Front skin for a centrifuge's control panel. Users press its six keys in gloves and wipe it with 70% ethanol. Datum: panel centre, u right, v up, w = 0 on the panel's raised field; mm.
- The field is flat on top, ±134 at v 55.5. Its sides curve through (±130.5, 0) toward (±118, −43.5), and its foot bows down to v −51.5. The lower corners have a radius of 24.
- Keys at (−84, −27.5), (−60, −27.5), (−15, −27.5), (38.5, 26), (38.5, −1) and (38.5, −27.5). Each has a 21 hole in the field and a 3 wide switch stem, which stands at w 0.1 and travels 0.25. No stem may be held down at rest.
- Displays show at (−77, 9), 47 x 24.5, and (−14, 9), 30 x 24.5, behind a clear pane flush with the field, 111 x 34 about (−50, 9).
- A 7 encoder bush passes at (91, 5) under a 41 knob, 1 above the field.
- 2,000 a year.

One sheet of polyester, 0.28 mm thick, covers the whole field and closes the six key holes against spills. PET takes ethanol and flexes easily at this thickness. The sheet is glued to the field and to the pane's rim, which keeps spills out; the glue leaves the key holes free, so that no dome sticks to its stem. The model still lacks this glue. The domes are formed hot over a plate; outline and openings are then routed.

Each key has a dome 14 mm wide at its foot, 11 mm at its top and 0.3 mm high, which a gloved finger can find. Its underside stands 0.2 mm above the switch stem, so the foil can't hold a key down. A press moves 0.2 + 0.25 = 0.45 mm. Because the dome is smaller than the 21 mm hole, the flat foil round it bends too and keeps the key light.

Blank, the six domes would look alike, and nobody could tell stop from start. So each key's name (speed, ramp, time, start, stop, open) stands above its dome in dark capitals 3 mm high. They start 1.5 mm above their own dome and end at least 8 mm below the next one, so no name can be taken for another key's. They are printed on the back of clear film, with the pale ground colour behind them, where ethanol can't reach them. The film is printed flat, before the domes are formed, in inks that stretch with it.

The two display openings are cut right through. The pane behind closes them, so the foil needs no clear areas. Their corners are rounded by 1.2 mm.

The outline stays 0.3 mm inside the field's edge, where a cloth would otherwise catch it. The 9 mm hole clears the encoder's bush by 1 mm and is hidden by the knob.

The model, in build123d:

```python
"""Key foil."""

from build123d import *

UP = (Align.CENTER, Align.CENTER, Align.MIN)
CUT = Mode.SUBTRACT
FIELD_HALF = 134
FIELD_TOP = 55.5
FIELD_FOOT = -51.5
FOIL_T = 0.28
DOME_D = 14
DOME_H = 0.3
KEYS = {"speed": (-84, -27.5), "ramp": (-60, -27.5), "time": (-15, -27.5), "start": (38.5, 26), "stop": (38.5, -1), "open": (38.5, -27.5)}  # the names are printed on the back, in capitals 3 high whose feet stand 8.5 above these centres
DISPLAYS = [((-77, 9), (47, 24.5)), ((-14, 9), (30, 24.5))]
KNOB_AT = (91, 5)


def field_outline(inset=0):
    """The shield that the key foil covers: straight on top, bowed at the sides and below."""
    half, top, foot = FIELD_HALF - inset, FIELD_TOP - inset, FIELD_FOOT + inset
    with BuildSketch() as shield:
        with BuildLine():
            ThreePointArc((-half + 16, foot + 8), (0, foot), (half - 16, foot + 8))
            for s in (-1, 1):
                ThreePointArc((s * (half - 16), foot + 8), (s * (half - 3.5), 0), (s * half, top))
            Line((-half, top), (half, top))
        make_face()
        fillet(shield.vertices().sort_by(Axis.Y)[:2], 24 - inset)
    return shield.sketch


with BuildPart() as foil:
    with BuildSketch():
        add(field_outline(0.3))
        with Locations(KNOB_AT):
            Circle(4.5, mode=CUT)
        for at, size in DISPLAYS:
            with Locations(at):
                RectangleRounded(*size, 1.2, mode=CUT)
    extrude(amount=FOIL_T)
    for z, mode in ((FOIL_T, Mode.ADD), (0, CUT)):
        with Locations([(u, v, z) for u, v in KEYS.values()]):
            Cone(DOME_D / 2, DOME_D / 2 - 1.5, DOME_H, align=UP, mode=mode)

result = foil.part
```
